This piece shields the end of a quadcopter's arm and is the foot it lands on. Need: 600 a year.

Datum: motor axis at the arm's underside, x outward along the arm, y to its left, z up. The arm is 4 mm thick. Its end is a disc of 13.9 mm radius with a point of 2 mm radius centred at (19.5, 8.8). A neck 11.2 mm wide leads inward. Hollows of 12 mm radius, centred at (-19.3, ±17.6), blend it into the disc, and one of 8.2 mm radius, centred at (22.3, -2.4), lies between disc and point.

Four M3 screws enter from below on a 16 mm circle, at 45° to x. Their heads, 5.7 mm across and 1.65 mm high, must bear on the arm itself. The arm has a 7 mm centre hole, with 3.2 mm wide slots from it to each screw. The motor covers these from above.

Nothing may rise above the arm's upper face, where wires lie. A 1 kg craft may land on this corner first, on stone or wet grass.

Landing on stone calls for something that gives and springs back, so this is a TPU shoe. It is injection moulded, with 1° of draft on its walls.

The sole is 3 mm thick. A 1.6 mm wall follows the arm's outline, with 0.2 mm play at the top and 0.13 mm at the sole, and ends level with its upper face. Four feet, 8.6 mm across, reach another 1.65 mm down.

The screw heads must not squeeze TPU, which would creep and let the motor work loose. Each foot therefore has a 6.3 mm well right through, and the head lies 3 mm above the ground inside it.

That leaves the shoe to be held some other way. A cross of keys, 3 mm wide and 3 mm high, stands in the arm's slots. The keys stop 6.3 mm from the axis, while the heads reach in to 5.15 mm. Each head's rim thus lies 1.15 mm under a key and traps it. A 4 mm hole in the middle drains water.

The model, in build123d:

```python
"""Right guard. A shoe round the motor pad, for the front right and rear left arms; z = 0 is the underside of its sole, 3 mm below the arm's underside."""

import math
from build123d import *

ARM_T = 4
M3_HOLE = 3.2
BUTTON_H = 1.65
NECK, NECK_R, PAD_R = 5.6, 12, 13.9  # half width of the arm's neck, its blend, the motor pad
TIP = (19.5, 8.8, 2)  # the arm's point, from the motor axis: along, across, radius
MOTOR_PCD, SHAFT_RELIEF = 16, 7  # 16 x 16 M3 motor mount
SKID, GUARD_WALL, GUARD_PLAY, GUARD_BACK = 3, 1.6, 0.2, 20.5
HEAD_WELL, FOOT_D = 6.3, 8.6  # the wells let the screw heads through the shoe, to bear on the arm
KEY_H = 3
KEY_PLAY = 0.1
DRAFT = 1
LEAN = math.tan(math.radians(DRAFT))
Z_ARM = BUTTON_H + SKID
DOWN = (Align.CENTER, Align.CENTER, Align.MAX)


def turned(x, y, angle):
    c, s = math.cos(math.radians(angle)), math.sin(math.radians(angle))
    return x * c - y * s, x * s + y * c


def tangent_outline(circles, grow=0):
    """The face inside a line drawn anticlockwise round circles (x, y, r). A negative r is a hollow, 0 a sharp corner."""
    circles = [(Vector(x, y), r + grow if r else 0) for x, y, r in circles]
    ways = [math.atan2((b - a).Y, (b - a).X) + math.asin((r - s) / (b - a).length) for (a, r), (b, s) in zip(circles, circles[1:] + circles[:1])]
    on = lambda centre, r, way: centre + Vector(math.sin(way), -math.cos(way)) * r
    edges = []
    for k, (centre, r) in enumerate(circles):
        come, go, sign = ways[k - 1], ways[k], math.copysign(1, r)
        if r:
            sweep_angle = sign * (sign * (go - come) % math.tau)
            edges.append(Edge.make_three_point_arc(on(centre, r, come), on(centre, r, come + sweep_angle / 2), on(centre, r, go)))
        edges.append(Edge.make_line(on(centre, r, go), on(*circles[(k + 1) % len(circles)], go)))
    return Face(Wire(edges))


MOTOR_HOLES = [turned(MOTOR_PCD / 2, 0, 45 + 90 * k) for k in range(4)]
NECK_BLEND = (19.3, NECK + NECK_R)
PAD_OUTLINE = [(-NECK_BLEND[0], -NECK_BLEND[1], -NECK_R), (0, 0, PAD_R), (22.3, -2.4, -8.2), TIP, (0, 0, PAD_R), (-NECK_BLEND[0], NECK_BLEND[1], -NECK_R)]


def motor_window(play=0):
    """The shaft's relief, with a slot out to each motor screw."""
    with BuildSketch(mode=Mode.PRIVATE) as window:
        Circle(SHAFT_RELIEF / 2 - play)
        for angle in (45, -45):
            SlotCenterToCenter(MOTOR_PCD, M3_HOLE - 2 * play, angle)
    return window.sketch


def drafted(outline, low, high, grow, way=1):
    """A prism on outline(grow) at its top; way 1 narrows it downward."""
    lean = (high - low) * LEAN
    return Solid.make_loft([Pos(0, 0, low) * outline(grow - way * lean).outer_wire(), Pos(0, 0, high) * outline(grow).outer_wire()], ruled=True)


def pad_outline(grow):
    return tangent_outline([(-2 * GUARD_BACK, -NECK - grow, 0), *PAD_OUTLINE, (-2 * GUARD_BACK, NECK + grow, 0)], grow)


def guard_envelope():
    with BuildPart() as envelope:
        add(drafted(pad_outline, 0, SKID + ARM_T, GUARD_PLAY + GUARD_WALL))
        split(bisect_by=Plane.YZ.rotated((0, -DRAFT, 0)).offset(-GUARD_BACK))
        with Locations(*MOTOR_HOLES):
            Cone(FOOT_D / 2 - 0.1, FOOT_D / 2, Z_ARM - SKID, align=DOWN)  # feet
    return envelope.part


def head_well(depth):
    """For an M3 head, from the floor up to the face that it bears on."""
    return Solid.make_cone(HEAD_WELL / 2 + 0.1, HEAD_WELL / 2, depth)


with BuildPart() as guard:
    add(guard_envelope())
    add(drafted(pad_outline, SKID, SKID + ARM_T, GUARD_PLAY), mode=Mode.SUBTRACT)
    with Locations(*((x, y, SKID - Z_ARM) for x, y in MOTOR_HOLES)):
        add(head_well(Z_ARM), mode=Mode.SUBTRACT)
    with BuildSketch(Plane.XY.offset(SKID)):  # a cross of four keys, which stop short of the screws
        add(motor_window(KEY_PLAY))
        Circle((MOTOR_PCD - M3_HOLE) / 2 - KEY_PLAY, mode=Mode.INTERSECT)
    extrude(amount=KEY_H)
    Hole(2)  # drain

result = guard.part
```
